This is the visible forearm and fist on the left of a toy robot, and it also hangs the whole arm on two swing links; 100,000 a year. Take the rear pivot's axis at the links' seating level as datum: the front pivot is 12.2 mm ahead and 10.5 mm outboard. Both links have 5.35 mm bores and are 3.5 mm thick. The arm's panel stands 3.7 mm outboard, with a fixing boss 26.3 mm ahead and 13 mm down, and a 4.5 mm socket, reaching 7.5 mm outboard, at 17.3 mm ahead and 14.4 mm down. From 2.3 mm below the datum down, folded parts leave room 3.9 mm inboard of it from 20 mm ahead on, but only 1.2 mm between there and the datum. From 42 mm ahead on, that room starts 3.7 mm below the datum. A child may pull the arm upward with 12 N.

One piece does two jobs: a sculpted hand on the inner side and a shelf that carries the arm. It is injection moulded in ABS, drawn sideways, with one slide.

The shelf holds two 5.2 mm studs, standing just taller than the links, so a washer-head screw in each keeps its link on without clamping it. The shelf is about 1.5 mm thick and would flex alone, so a web below it ties it to the upper arm.

The forearm is half round and hollow toward the panel, with 1.5 mm walls. The upper arm stays slim where folded parts pass close; cuff and fist swell out ahead of that, where there is more room. The fingers and thumb are low domes that draw with the mould. Over a flat-floored hollow the wall would be 3.2 mm thick behind the fingers and 3.7 mm behind the thumb, where it would sink and cool slowly, and 3.3 and 2.9 mm at the ball and heel of the hand. So the hollow follows them all, up to 2.2 mm deeper, and leaves 1.5 mm under their tops. In each finger it is a slot that narrows from 1 to 0.6 mm, since the grooves between the fingers need their wall too. A solid wrist would be 2.5 mm thick at the panel and 4 mm at the fist's floor, so the hollow runs through it from fist to cuff, 1.8 mm under its skin. A 1.5 mm wall left between the two would merge with the cuff screw's boss, and be 2.7 mm thick there.

A spigot in the panel's socket takes the upward pull in shear. Two screws, one from each side, hold panel and forearm together.

The model, in build123d:

```python
"""Forearm left.

Drawn as the right one in the whole toy's coordinates, and mirrored at the end: ahead is -x, up is +z.
The brief's datum lies at (-128.5, 30.5, 46) as drawn, and at (-128.5, -30.5, 46) in the result.
"""

import cmath
import math
from functools import cache
from build123d import *

WALL = 1.5
DRAFT = 0.7
PILOT = 1.8
CLEAR = 2.6
BOSS = 4.4
LEAD_IN = 0.3
WELL_Y = 34.2
CHEST_Z = 46
LINK_Z = 46.1
LINK_T = 3.5
POST = 5.2
LINK_TOP = LINK_Z + LINK_T + 0.15
REAR_END = (-128.5, 30.5)
FRONT_END = (-140.7, 41)
CUFF_SCREW, CUFF_SEAT = (-154.8, 33), 32.2
ELBOW_SCREW, ELBOW_SPIGOT = (-145.8, 31.6), 38  # this screw is driven from the panel's outer side


def spot(axis, p, level):
    return Vector({"x": (level, p.real, p.imag), "y": (p.real, level, p.imag), "z": (p.real, p.imag, level)}[axis])


def loop(axis, outline, level, inset=0.0):
    """An outline as a wire across the axis, drawn in by inset."""
    points = [complex(*p[:2]) for p in outline]
    sense = math.copysign(1, sum((a.conjugate() * b).imag for a, b in zip(points, points[1:] + points[:1])))
    corners = []
    for k, p in enumerate(points):
        u, v = (d / abs(d) for d in (p - points[k - 1], points[(k + 1) % len(points)] - p))
        bend = cmath.phase(v / u)
        p += inset * sense * 1j * (u + v) / (1 + math.cos(bend))
        if len(outline[k]) > 2:
            r = max(outline[k][2] - inset * sense * math.copysign(1, bend), 0.2)
            reach = r * math.tan(abs(bend) / 2)
            corners.append([p - u * reach, p + (v - u) / abs(v - u) * (r / math.cos(bend / 2) - r), p + v * reach])
        else:
            corners.append([p])
    edges = []
    for here, following in zip(corners, corners[1:] + corners[:1]):
        if len(here) == 3:
            edges.append(Edge.make_three_point_arc(*(spot(axis, p, level) for p in here)))
        edges.append(Edge.make_line(spot(axis, here[-1], level), spot(axis, following[0], level)))
    return Wire(edges)


def lofted(axis, *sections, ruled=True):
    """A solid through sections (level, outline) or (level, outline, inset)."""
    return Solid.make_loft([loop(axis, outline, level, *inset) for level, outline, *inset in sections], ruled)


def lean(length, angle=DRAFT):
    return abs(length) * math.tan(math.radians(angle))


def prism(axis, outline, a, b, draft=0.0, inset=0.0, bevel=0.0):
    """An outline drawn from a to b along the axis; draft (degrees) or bevel (mm) narrows it toward b."""
    if not draft and not bevel:
        return Solid.extrude(Face(loop(axis, outline, a, inset)), spot(axis, 0j, b - a))
    return lofted(axis, (a, outline, inset), (b, outline, inset + bevel + lean(b - a, draft)))


def turned(axis, at, profile):
    """A profile of (radius, level) revolved about the axis through at."""
    centre = complex(*at[:2])
    section = Face(Wire.make_polygon([spot(axis, centre + r, level) for r, level in profile]))
    return Solid.revolve(section, 360, Axis(spot(axis, centre, 0), spot(axis, 0j, 1)))


def rod(axis, at, d, a, b, draft=0.0, bevel=0.0):
    """A cylinder of diameter d at a; draft or bevel narrows it toward b."""
    return turned(axis, at, [(0, a), (d / 2, a), (d / 2 - bevel - lean(b - a, draft), b), (0, b)])


def boss(axis, at, tip, root, d=BOSS):
    return rod(axis, at, d, tip, root, -0.7)


def pilot(axis, at, mouth, floor, d=PILOT):
    """The drafted hole for a thread-forming screw."""
    return rod(axis, at, d + lean(floor - mouth), mouth, floor, DRAFT)


def peg(axis, at, d, root, tip, lead=LEAD_IN, draft=0.0):
    """A round peg with a lead-in at its tip."""
    r = d / 2 - lean(tip - root, draft)
    return turned(axis, at, [(0, root), (d / 2, root), (r, tip - math.copysign(lead, tip - root)), (r - lead, tip), (0, tip)])


def rect(u0, u1, v0, v1, r=0):
    return [(u, v, r) if r else (u, v) for u, v in ((u0, v0), (u1, v0), (u1, v1), (u0, v1))]


def slab(x0, x1, y0, y1, z0, z1):
    return prism("z", rect(x0, x1, y0, y1), z0, z1)


def dome(axis, outline, base, top, crown, wall=0.0):
    """A smooth swelling on an outline, which draws in by crown toward its top; with a wall, the room inside it."""
    rise = top - base - math.copysign(wall, top - base)
    return lofted(axis, *((base + rise * k, outline, wall + (crown - wall / 2) * f) for k, f in ((0, 0), (0.45, 0.15), (0.8, 0.5), (1, 1))), ruled=False)


def solids(shapes):
    return [s for shape in shapes for s in (solids(shape) if isinstance(shape, list) else shape.solids())]


def common(a, b):
    return Compound(solids([a.intersect(b)]))


def join(*shapes):
    add(solids(shapes))


def cut(*shapes):
    add(solids(shapes), mode=Mode.SUBTRACT)


def raised(skin, height, *shapes):
    """What stands proud of a skin (a function of its inset) inside the shapes."""
    return [common(shape, skin(-height)) for shape in solids(shapes)]


def sunk(skin, depth, *shapes):
    """What a recess of that depth takes from a skin inside the shapes."""
    return [shape.cut(skin(depth)) for shape in solids(shapes)]


def stroke(points, width):
    """The outline of a line of that width through the points."""
    p = [complex(*q) for q in points]
    ways = [(b - a) / abs(b - a) for a, b in zip(p, p[1:])]
    out = [1j * (u + v) / (1 + (u.conjugate() * v).real) * width / 2 for u, v in zip(ways[:1] + ways, ways + ways[-1:])]
    return [(q.real, q.imag) for q in [a + n for a, n in zip(p, out)] + [a - n for a, n in zip(p, out)][::-1]]


@cache
def make_forearm_right():
    shelf = [(-152, WELL_Y), (-144.5, 45, 3), (-137, 45, 3), (-133.5, 37), (-124.8, WELL_Y), (-124.8, 26.7, 3.5), (-132.5, 26.7, 3), (-137, 31), (-152, 31)]

    def limb(x0, x1, z0, z1, top, r, inset=0.0):
        """A length of arm, half round across."""
        section = [(WELL_Y + 3, z0 - 0.2), (top, z0 + 0.3, r), (top, z1 - 0.3, r), (WELL_Y + 3, z1 + 0.2)]
        return common(prism("x", section, x0 - 1, x1 + 1, inset=inset), prism("y", rect(x0, x1, 20, 45), WELL_Y + (inset > 0), 26, 4, inset))
    upper_arm = lambda inset=0.0: limb(-153, -134.6, 26.2, 39.8, 30.1, 3.2, inset)
    cuff = lambda inset=0.0: limb(-160.2, -149.4, 24.6, 41.4, 28, 5.4, inset)
    fist = lambda inset=0.0: dome("y", rect(-175.8, -159.6, 24, 41.8, 3.6), WELL_Y + 0.1 * inset, 29.3, 2, inset)
    finger = lambda outline, top: dome("y", outline, 31.4, top, 1.1)
    with BuildPart() as forearm:
        join(upper_arm(), cuff(), limb(-162, -159, 26.4, 39.6, 28.9, 4), fist())
        # four curled fingers, the thumb across them, and the ball and heel of the hand
        join([finger(rect(-174.6, -167, z, z + 4.3, 1.7), 27.6) for z in (25.2, 28.9, 32.6, 36.3)], finger(rect(-169.4, -164.2, 27.4, 40.8, 2.4), 27.1),
             finger(rect(-166.4, -160.8, 33.2, 40.5, 2.4), 27.5), finger(rect(-166.6, -160.8, 25.3, 32.9, 2.4), 27.9))
        # vents on the cuff; ribs and engraved lines on the upper arm
        join(raised(cuff, 0.5, [slab(x, x + 1, 27, 35, z, z + 3.4) for x in (-158.4, -156.4, -154.4, -152.4) for z in (24, 38.6)]))
        join(raised(upper_arm, 0.4, [slab(x, x + 1, 30.1, 33, 37, 41) for x in (-147.5, -145.7, -143.9)]))
        cut(sunk(upper_arm, 0.35, [prism("y", stroke(line, 0.6), 29, 31) for line in ([(-137.5, 35.2), (-142, 35.2), (-144, 33)], [(-137.5, 32.8), (-141.5, 32.8)], [(-137.5, 30.4), (-142.5, 30.4)])]))
        join(prism("y", [(-151.5, 45), (-151.5, 39), (-135, 39), (-125, 42.5), (-125, 45)], WELL_Y, 32))  # the web under the shelf
        bosses = [rod("y", CUFF_SCREW, 8.2, WELL_Y + 2, 27, -1), boss("y", ELBOW_SCREW, ELBOW_SPIGOT, 29)]
        # the hollow runs through the wrist, and on into fingers, thumb, ball and heel (outline, top of each), which leaves WALL under their tops
        wrist = limb(-164.7, -156, 26.4, 39.6, 29.2, 4, WALL)
        hand = [(rect(-173, end, z + 1.6, z + 2.7), 27.6) for z, end in ((25.2, -168.5), (28.9, -167), (32.6, -167), (36.3, -167))]
        hand += [(rect(-167.8, -165.8, 29, 38.8, 0.6), 27.1), (rect(-166.6, -162.5, 34.8, 38.5, 1), 27.5),
                 ([(-166.6, 29.2), (-166.6, 31.3), (-162.5, 31.3, 1), (-162.5, 26.9, 1), (-165.1, 26.9, 1), (-165.1, 29.2)], 27.9)]
        in_hand = [prism("y", outline, 31.4, top + WALL, bevel=0.25) for outline, top in hand]
        cut([room.cut(*bosses) for room in (upper_arm(WALL), cuff(WALL), fist(WALL), wrist, *in_hand)])
        join(common(bosses[1], slab(-160, -130, 31, 40, 20, 40)))
        # the shelf that rides on the swing links
        join(common(prism("z", shelf, 43, CHEST_Z), prism("x", [(24, 44.6), (WELL_Y, 44.4), (46, 44.6), (46, 47), (24, 47)], -160, -120)))
        join([peg("z", p, POST, CHEST_Z - 0.5, LINK_TOP) for p in (REAR_END, FRONT_END)])
        cut([pilot("z", p, 50, 43) for p in (REAR_END, FRONT_END)], rod("y", CUFF_SCREW, CLEAR, 31, 35), rod("y", CUFF_SCREW, 4.9, CUFF_SEAT, 27, -2), pilot("y", ELBOW_SCREW, ELBOW_SPIGOT + 1, 31.4))
    return forearm.part


right = make_forearm_right()

with BuildPart() as piece:
    add(right)
    mirror(about=Plane.XZ, mode=Mode.REPLACE)

result = piece.part
```
